This enclosure hangs under a cloth cutter's motor and holds a toggle switch with an M12 bush, an M12 fuse holder and a capacitor 36 mm across and 75 mm long with an M8 stud. Take the centre of the 9 mm lead hole in the motor's flat pad as datum; its rubber bush stands 2.3 mm out below the pad. Two M4 threads lie 11 mm to either side and 1.6 mm behind, and are reached from below before the flange beneath is fitted. A housing column ends 9 mm ahead. That flange, 44 mm wide, lies 58 mm below the pad and reaches 29 mm back. The motor barrel, 62 mm in radius, hangs 1 mm above pad level from 9 mm back. Seen from the front, the switch belongs on the right-hand side and the fuse at the rear. The machine shakes at 47.5 Hz in linty air, and the box carries 230 V. 2,000 a year.

Live parts in lint need a closed, insulating, flame-retardant box, so it is moulded in PC-ABS V0 with 2.5 mm walls. The body above the flange is too short for the capacitor, so a wing on the left runs further back. Together they give 92 mm of outside length, and the capacitor's stud is held in the wing's rear wall.

The whole left side is open and ends in a flange for a separate lid with four M3 screws. Through it the switch and capacitor go in, and the mould core comes out. The draft is 0.6°; the box hangs tilted by that angle so that its top lies flat on the pad.

Two 10.5 mm holes in the floor let a driver reach the M4 screws. The flange, about 3 mm beneath, does not keep lint from the live parts, so each hole is closed with a flame-retardant snap-in plug that grips a 2.5 mm wall and has a head no thicker than 2 mm. It is pressed in once the screws are tight and before the flange is fitted. The 12.2 mm switch hole has a small key that stops the bush from turning.

The part in CadQuery (millimetres):

```python
"""Switch box, drawn before it is tilted by its draft.

x runs to the right as seen from the front, y to the rear, z up; the centre of the pad's lead hole, the brief's datum, lies at (0, 29, 290).
"""

from math import atan, degrees, tan
import cadquery as cq

SIDES = (1, -1)
CLEAR = {3: 3.4, 4: 4.5}
PAD_Z = 290
BOX, BOX_X, BOX_WALL = [(21, 233.5), (64, 233.5), (70, PAD_Z), (21, PAD_Z)], (-68, 24), 2.5
BOX_INSIDE = [(y + sy * BOX_WALL, z + sz * BOX_WALL) for (y, z), sy, sz in zip(BOX, (1, -0.9, -1.1, 1), (1, 1, -1, -1))]
BOX_DRAFT, BOX_SCREW_X, BOX_SCREW_Y, BOX_LEADS_Y, SWITCH_AT = 0.6, 11, 30.6, 29, (45, 260)
POD_X, POD_Y, CAPACITOR_AT, FUSE_AT = -26, (45, 113), (-48.3, 262), (-13, 276)  # the capacitor lies in a wing of the box
LID, LID_SCREWS = [(20, 225), (114, 225), (114, 298.5), (20, 298.5)], [(y, z) for y in (32, 102) for z in (229.3, 294.2)]


def outline(points, r):
    return cq.Sketch().polygon(points + points[:1]).vertices().fillet(r)


def pod_plan(wall):
    y0, y1, z0, z1 = POD_Y[0], POD_Y[1] - wall, BOX[0][1] + wall, PAD_Z - wall
    return outline([(y0, z0), (y1, z0), (y1, z1), (y0, z1)], 3.5 - 0.4 * wall)


def slab(plan, depth, draft=0):
    """Extrudes a plan from the lid's plane; it narrows by the draft."""
    return cq.Workplane("YZ", origin=(BOX_X[0], 0, 0)).placeSketch(plan).extrude(depth, taper=draft)


def box_room():
    room = slab(outline(BOX_INSIDE, 2.5), BOX_X[1] - BOX_X[0] - BOX_WALL, BOX_DRAFT).faces(">X").edges().fillet(1)
    pod = slab(pod_plan(BOX_WALL), POD_X - BOX_X[0] - BOX_WALL, BOX_DRAFT).faces(">X").edges().fillet(1)
    return room.union(pod)


def box_moulding():
    (y, z), r = SWITCH_AT, 6.1
    lid = slab(outline(LID, 3.5), BOX_WALL).cut(
        cq.Workplane("YZ", origin=(BOX_X[0], 0, 0)).pushPoints(LID_SCREWS).circle(CLEAR[3] / 2).extrude(BOX_WALL)
    )
    # for an M12 toggle switch
    switch = cq.Workplane("YZ", origin=(BOX_X[1] + 1, y, z)).circle(r).extrude(-BOX_WALL - 2)
    # keys its bush
    key = cq.Workplane("XY").box(10, 1.6, 1.8).translate((BOX_X[1], y, z + r + 0.1))
    return (
        slab(outline(BOX, 3.5), BOX_X[1] - BOX_X[0], BOX_DRAFT)
        .union(slab(pod_plan(0), POD_X - BOX_X[0], BOX_DRAFT))
        .union(lid)
        .cut(box_room())
        .cut(switch.cut(key))
    )


def on_box(x, z, foot, lean=0):
    """A place that looks out of a rear wall of the box, which rises from y = foot."""
    return (
        cq.Location((BOX_X[0], foot + (z - BOX[0][1]) * tan(lean), z))
        * cq.Location((0, 0, 0), (1, 0, 0), -degrees(lean))
        * cq.Location((0, 0, 0), (0, 0, 1), -BOX_DRAFT)
        * cq.Location((x - BOX_X[0], 0, 0), (1, 0, 0), -90)
    )


STUD_SEAT = on_box(*CAPACITOR_AT, POD_Y[1])
FUSE_SEAT = on_box(*FUSE_AT, BOX[1][0], atan((BOX[2][0] - BOX[1][0]) / (PAD_Z - BOX[1][1])))

screws = [(s * BOX_SCREW_X, BOX_SCREW_Y) for s in SIDES]
top = cq.Workplane("XY", origin=(0, 0, PAD_Z))
bottom = cq.Workplane("XY", origin=(0, 0, BOX[0][1]))

piece = (
    box_moulding()
    .cut(top.pushPoints(screws).circle(CLEAR[4] / 2).extrude(-6))
    .cut(top.center(0, BOX_LEADS_Y).circle(9.2 / 2).extrude(-6))
    # for the driver; plugged once the screws are tight
    .cut(bottom.pushPoints(screws).circle(10.5 / 2).extrude(7))
)
for seat, d in ((STUD_SEAT, 8.5), (FUSE_SEAT, 12.2)):
    piece = piece.cut(cq.Workplane(cq.Plane(seat)).workplane(offset=1).circle(d / 2).extrude(-8))

result = piece
```
